Closes the spur-gear room of a small helicopter's gearbox and carries the engine in line with it. Datum: crank axis at the gearbox's flat joint face; distances run forward.

- Ball bearings, all starting at 22 mm: input shaft on the axis, 47 × 12; layshaft 67 mm above, 47 × 14; tail take-off 52.3 mm right and 14.7 mm up, 28 × 8.
- Gears between 2 and 20 mm, tip diameters 42, 100 and 56 in that order.
- The gears run in oil; the clutch must stay dry. Input shaft seal: 35 mm outside, 5 wide.
- Clutch drum: 58 mm across from 41 to 65 mm, then 88 mm across up to 103 mm.
- Engine face at 122 mm, with a 93.94 mm spigot and four M6 screws on an 88 mm square.
- 23 N m at 6,350 rpm; engine about 15 kg.
- The oil must be drainable.
- 200 a year.

One piece does both jobs, so there is no extra joint between engine and gearbox. It is milled from a 6061 block, and all three bearing seats are bored in one set-up, which keeps the gear centres true against a tooth force of 23.2 / 0.019 = 1.2 kN.

The plate is 40 mm thick. A pocket 22 mm deep clears the two larger gears by 3 mm all round, and the seats go into the 18 mm floor behind it. The layshaft and take-off seats are blind, so only the input shaft needs a seal, in a 35 mm bore.

From the plate a round bell runs 82 mm to the engine. Its 94 mm bore centres the engine's spigot and leaves 3 mm round the drum; the wall is 4 mm, with ears for the four M6 threads.

Seven M5 screws and two dowels hold the joint face. The dowels are there to set the position, since screw holes have play. Holes of 6.1 mm for 6 mm dowels would let the housing shift 0.05 mm either way and put the bearings on the two sides of the joint out of line, so they are reamed to 6 F7, 6.010 to 6.022 mm, in the same set-up as the seats. On m6 dowels, 6.004 to 6.012 mm, that leaves a shift of 0.009 mm either way at most. An M10 drain enters the gear room from below.

CAD program (CadQuery, mm):

```python
"""Clutch housing. Closes the spur room, and carries the engine on its bell.
Drawn in the helicopter's coordinates: forward is -y, left is +x, up is +z, and the brief's datum lies at x = 0, y = -90, z = 478."""

import math
import cadquery as cq

SIDES = (1, -1)


def polar(radius, degrees):
    return radius * math.cos(math.radians(degrees)), radius * math.sin(math.radians(degrees))


def grid(u, v):
    return [(a * u, b * v) for a in SIDES for b in SIDES]


PITCH = {3: 0.5, 4: 0.7, 5: 0.8, 6: 1, 8: 1.25, 10: 1.5, 14: 1.25}
CLEAR = {3: 3.4, 4: 4.5, 5: 5.5, 6: 6.6, 8: 9, 10: 10.5}
LEAD_IN = 0.5
CRANK_Z = 478
SPUR_MODULE = 2
INPUT_TEETH = 19
WHEEL_TEETH = 48
TAKE_OFF_TEETH = 26
LAY_RISE = SPUR_MODULE * (INPUT_TEETH + WHEEL_TEETH) / 2
LAY_Z = CRANK_Z + LAY_RISE
TAKE_OFF_ANGLE = 225
TAKE_OFF_X, TAKE_OFF_DROP = polar(SPUR_MODULE * (WHEEL_TEETH + TAKE_OFF_TEETH) / 2, TAKE_OFF_ANGLE)
TAKE_OFF_Z = LAY_Z + TAKE_OFF_DROP
JOINT_Y = -90
SPUR_ROOM = 22
HOUSING_T = 40
SPUR_DRAIN = (0, JOINT_Y - SPUR_ROOM / 2)
HOUSING_FOOT = CRANK_Z - 53
HOUSING_SCREWS = [(x, CRANK_Z + z) for x, z in ((30, 119), (-30, 119), (59, 57), (-69, 66), (-84, -6), (-14, -31), (36, -2))]
HOUSING_DOWELS = [(x, CRANK_Z + z) for x, z in ((50, 22), (-58, -25))]
ENGINE_Y = -270
CASE_LONG = 58
REGISTER_D = 94
CASE_BOLTS = grid(44, 44)


def top(z):
    """Workplane with x, y; it extrudes upward."""
    return cq.Workplane("XY", origin=(0, 0, z))


def front(y, z=0):
    """Workplane with x, z; it extrudes toward the nose."""
    return cq.Workplane("XZ", origin=(0, y, z))


def lobes(plane, *circles):
    """What a band drawn round the circles (u, v, radius) encloses; they are listed anticlockwise."""
    ways = []
    for (u, v, r), (p, q, s) in zip(circles, circles[1:] + circles[:1]):
        ways.append(math.degrees(math.atan2(q - v, p - u) - math.acos((r - s) / math.hypot(p - u, q - v))))
    outline = plane
    for k, (u, v, r) in enumerate(circles):
        turn = (ways[k] - ways[k - 1]) % 360
        start, middle, end = [(u + a, v + b) for a, b in (polar(r, ways[k] - turn * f) for f in (1, 0.5, 0))]
        outline = outline.lineTo(*start) if k else outline.moveTo(*start)
        outline = outline.threePointArc(middle, end)
    return outline.close()


def eared(plane, d, ears, ear_r, blend, depth):
    """A disc with an ear out to each of the given places, blended in."""
    body = plane.circle(d / 2).extrude(depth)
    for u, v in ears:
        reach = math.hypot(u, v)
        ear = plane.center(u / 2, v / 2).slot2D(reach + 2 * ear_r, 2 * ear_r, math.degrees(math.atan2(v, u)))
        body = body.union(ear.extrude(depth))

    def corner(edge):
        p = plane.plane.toLocalCoords(edge.Center())
        return abs(math.hypot(p.x, p.y) - d / 2) < 1e-3 and any(
            abs(abs(p.x * v - p.y * u) / math.hypot(u, v) - ear_r) < 1e-3 for u, v in ears
        )

    return body.edges("|Y").filter(corner).fillet(blend)


def drill(plane, d, depth, *centres):
    """Tools for holes from a workplane: along its normal, or against it if depth is negative."""
    return plane.pushPoints(centres).circle(d / 2).extrude(depth)


def tap(plane, size, depth, *centres):
    """Tools for blind tapped holes, with the core hole three pitches deeper."""
    core = drill(plane, size - PITCH[size], depth + math.copysign(3 * PITCH[size], depth), *centres)
    return drill(plane, size, depth, *centres).union(core)


def seat(plane, d, depth, centre=(0, 0)):
    """Tool for a bore with a lead-in."""
    lead_in = cq.Solid.makeCone(
        d / 2 + LEAD_IN,
        d / 2,
        LEAD_IN,
        plane.plane.toWorldCoords(centre),
        plane.plane.zDir * math.copysign(1, depth),
    )
    return drill(plane, d, depth, centre).union(cq.Workplane(obj=lead_in))


face, bell = front(JOINT_Y), front(JOINT_Y - HOUSING_T)
floor, mouth = front(JOINT_Y - SPUR_ROOM), front(ENGINE_Y + CASE_LONG, CRANK_Z)
length = JOINT_Y - HOUSING_T - ENGINE_Y - CASE_LONG

housing = (
    lobes(face, (0, LAY_Z, 66), (TAKE_OFF_X, TAKE_OFF_Z, 44), (-44, HOUSING_FOOT + 9, 9), (44, HOUSING_FOOT + 9, 9))
    .extrude(HOUSING_T)
    .union(eared(mouth, REGISTER_D + 8, CASE_BOLTS, 7, 11, -length))
    .cut(seat(mouth, REGISTER_D, -length))
    .cut(lobes(face, (0, LAY_Z, 53), (TAKE_OFF_X, TAKE_OFF_Z, 31), (0, CRANK_Z, 27.5)).extrude(SPUR_ROOM))
    .cut(seat(floor, 47, 14, (0, LAY_Z)))
    .cut(drill(floor, 38, 15, (0, LAY_Z)))
    .cut(seat(floor, 47, 12, (0, CRANK_Z)))
    .cut(seat(floor, 28, 8, (TAKE_OFF_X, TAKE_OFF_Z)))
    .cut(drill(floor, 22, 10, (TAKE_OFF_X, TAKE_OFF_Z)))
    .cut(drill(bell, 35, -HOUSING_T, (0, CRANK_Z)))
    .cut(drill(face, CLEAR[5], HOUSING_T, *HOUSING_SCREWS))
    .cut(drill(face, 6.016, 12, *HOUSING_DOWELS))  # reamed 6 F7, drawn at the middle of its tolerance
    .cut(drill(face, 5.8, 14, *HOUSING_DOWELS))
    .cut(drill(top(HOUSING_FOOT), 10, 12, SPUR_DRAIN))
    .cut(drill(top(HOUSING_FOOT), 10 - PITCH[10], 32, SPUR_DRAIN))
    .cut(tap(mouth, 6, -14, *CASE_BOLTS))
)

result = housing
```
